A motor's plug has to be fixed to a seat panel. This part slides onto the plug and snaps into the panel by hand. X runs from the plug's centre line toward the panel, Z out of its mating face; sizes in mm.

- Plug: a T-slot, open at the mating face and 11 deep. It is 10 wide from X = 3.8 to 5.5, then 6 wide up to the plug's outer face at 7.8. The slot's walls, given at its closed end, open by 0.6° each toward the mating face.
- A catch in the slot's floor, 2 wide and 0.6 high, has its steep side at Z = -5.4, facing away from the mating face.
- Panel: 1.5 thick, hole 6.4 x 4.2, the longer side across the slot.
- It must hold a straight pull of 50 N and not rattle.
- Dry cabin, -30 to +70 °C.
- Quantity: 200,000 a year.

Snapping in needs a plastic that bends without breaking, so this is unfilled PA6, moulded along the slide.

The slide is 1.5 mm thick and 9.8 mm wide, which, with the draft on both parts, leaves 0.16 mm a side in the back half of the T-slot and up to 0.27 mm at the mating face. A groove in its underside takes the catch and ends 0.1 mm behind its steep side, so the clip can't slide back out.

The foot is an anchor: a stem of 1.3 x 4 mm with two arms that point back from the tip. Their barbs are 7.3 mm apart, so each springs in by 0.45 mm as it passes the hole. Behind the barbs, heels 6.3 mm apart stay in the hole, and the arms can't spread under load. At 50 N the stem sees 10 MPa and the barbs about 14 MPa.

The flange is 17 mm square, 0.9 mm thick and bowed toward the panel. Its edges leave only about 1.2 mm in front of the barbs, so a 1.5 mm panel bends it back and is held without rattle.

A plain slide would have 0.3 mm of play between the T-slot's floor and lips, and the plug would rattle on the clip. So the slide's underside has two ribs 0.45 mm high and 0.5 mm wide, 3.9 mm to each side of its middle, from Z = -5.5 to its end at Z = -11. The slot squeezes them by a little over 0.1 mm, which presses the slide against the lips. The catch still overlaps the end of its groove by about 0.3 mm there.

The part in CadQuery (millimetres):

```python
"""Plug clip."""

import math

import cadquery as cq

DRAFT = 0.6
PLUG_W = 7.6
RAIL_X = 7.8
SLIDE_T = 1.5
SLIDE_Y = 4.9
SLIDE_L = 11
NECK_Y = 2.9
CATCH_Z, CATCH_W, CATCH_H, CLIP_PLAY = -5.4, 2, 0.6, 0.1
RIB_Y, RIB_W, RIB_H = 3.9, 0.5, 0.45  # the T-slot squeezes the ribs by a little over 0.1
FLANGE, FLANGE_T, FLANGE_R = 17, 0.9, 45
FOOT_W, FOOT_Y, FOOT_BARB, FOOT_TIP, STEM = 4, 3.15, 0.5, 15.4, 1.3  # snaps into a 6.4 x 4.2 mm hole in a 1.5 mm panel


def level(z, x=0):
    return cq.Workplane("XY", origin=(x, 0, z))


def drafted(section, length, parting):
    """A prism that narrows to both sides of the parting, which is at its middle."""
    return section.extrude(length / 2, taper=DRAFT).mirror("XY", (0, 0, parting), union=True)


def pocket(start, width, height, length):
    """A rectangular cutter that widens by the draft along its length."""
    growth = 2 * abs(length) * math.tan(math.radians(DRAFT))
    return (
        start.rect(width, height)
        .workplane(offset=length)
        .rect(width + growth, height + growth)
        .loft(ruled=True)
    )


root = PLUG_W / 2 + CLIP_PLAY
face, middle = RAIL_X + CLIP_PLAY, -SLIDE_L / 2

slide = level(middle).polyline([
    (root, -SLIDE_Y), (root + SLIDE_T, -SLIDE_Y), (root + SLIDE_T, -NECK_Y), (face + 0.5, -NECK_Y),
    (face + 0.5, NECK_Y), (root + SLIDE_T, NECK_Y), (root + SLIDE_T, SLIDE_Y), (root, SLIDE_Y),
]).close()

# the flange is a piece of a ring that thins to both sides of the parting
thinning = FLANGE / 2 * math.tan(math.radians(DRAFT))
ring = (
    cq.Workplane("XZ", origin=(face + FLANGE_R, 0, middle))
    .polyline([
        (FLANGE_R, 0), (FLANGE_R - thinning, FLANGE / 2), (FLANGE_R - FLANGE_T + thinning, FLANGE / 2),
        (FLANGE_R - FLANGE_T, 0), (FLANGE_R - FLANGE_T + thinning, -FLANGE / 2), (FLANGE_R - thinning, -FLANGE / 2),
    ])
    .close()
    .revolve(360, (0, 0, 0), (0, 1, 0))
)
flange = ring.intersect(drafted(level(middle).rect(2 * FOOT_TIP, FLANGE), FLANGE, middle))

# an anchor: its two arms spring in as it passes the hole; their heels stay in it, so that they can't spread
half = [(0.5, FOOT_Y), (1.7, FOOT_Y), (1.7, STEM / 2), (6.1, STEM / 2), (3.4, FOOT_Y - 0.8), (2.2, FOOT_Y - 0.8), (2.2, FOOT_Y), (2.9, FOOT_Y),
        (2.9, FOOT_Y + FOOT_BARB), (4.1, FOOT_Y + FOOT_BARB / 2), (FOOT_TIP - face, 0.4)]
foot = (
    level(middle)
    .polyline([(face + x, -y) for x, y in half] + [(face + x, y) for x, y in half[::-1]])
    .close()
    .extrude(FOOT_W / 2, both=True)
)

result = drafted(slide, SLIDE_L, middle).union(flange).union(foot)
for way in (1, -1):
    start = level(middle, (root + SLIDE_T + face) / 2)
    result = result.cut(pocket(start, face - root - SLIDE_T - 0.2, 2 * NECK_Y - 2.2, way * SLIDE_L / 2))

# groove for the catch
result = result.cut(pocket(level(CATCH_Z - CLIP_PLAY, root), 2 * CATCH_H, CATCH_W + 0.4, SLIDE_L))

# crush ribs under the slide's back half, thinning from the parting to its end
for way in (1, -1):
    rib = level(middle, root).center(0, way * RIB_Y).rect(2 * RIB_H, RIB_W).extrude(SLIDE_L / 2, taper=DRAFT)
    result = result.union(rib.mirror("XY", (0, 0, middle)))
```
